Each gripper finger is a fork over its servo. One cheek is driven by the servo's horn. The other needs a pivot on the servo's back, and that pivot is your piece.

Datum: the servo's back, a flat seat with an M3 thread, 6 mm deep, on the finger's axis. The printed cheek is 3 mm thick and stands 0.4 mm off that seat. Its bore is 8.4 mm, opening to 9.4 at the outer face. The fork is already in place when the pivot goes in, from outside.

The finger swings 70° to and fro, dry and without grease. At servo stall the fingertip presses with about 20 N, and half of that lands here. The cheek must neither be clamped nor slip off. 60 a year.

Dry swinging against a printed bore asks for acetal, which slides without grease. The load is light: 10 N on 8 x 2.5 mm, the bore without its widened mouth, is 0.5 MPa. A small flanged bush is quick to turn from bar.

The shank is 8 mm in diameter, 0.4 less than the bore, because a printed hole is never quite round and the horn already centres the finger. Its length is what keeps the cheek free. Gap and cheek make 3.4 mm, and a shank of 3.8 leaves 0.4 mm of end play when the screw is tight, since the screw clamps the bush to the servo and never the cheek.

A 12 mm flange, 1.5 mm thick, keeps the cheek on. It overlaps the widened mouth of the bore by 1.3 mm all round. The 3.2 mm hole passes an M3 screw; one of 10 mm then enters the servo by 4.7. A 0.4 mm chamfer leads the shank in.

CAD program (OpenSCAD, mm):

```openscad
// Finger bush.

$fn = 96;

IDLER_D = 8;
FINGER_IDLER_L = 3.8;
IDLER_FLANGE_D = 12;
IDLER_FLANGE_T = 1.5;
IDLER_BORE = 3.2;
EDGE_BREAK = 0.4;

length = FINGER_IDLER_L;

bore = IDLER_BORE / 2;
shank = IDLER_D / 2;
flange = IDLER_FLANGE_D / 2;
top = length + IDLER_FLANGE_T;
c = EDGE_BREAK;

module bush() {
    rotate_extrude()
        polygon([
            [bore, 0],
            [shank - c, 0],
            [shank, c],
            [shank, length],
            [flange, length],
            [flange, top],
            [bore, top]
        ]);
}

bush();
```
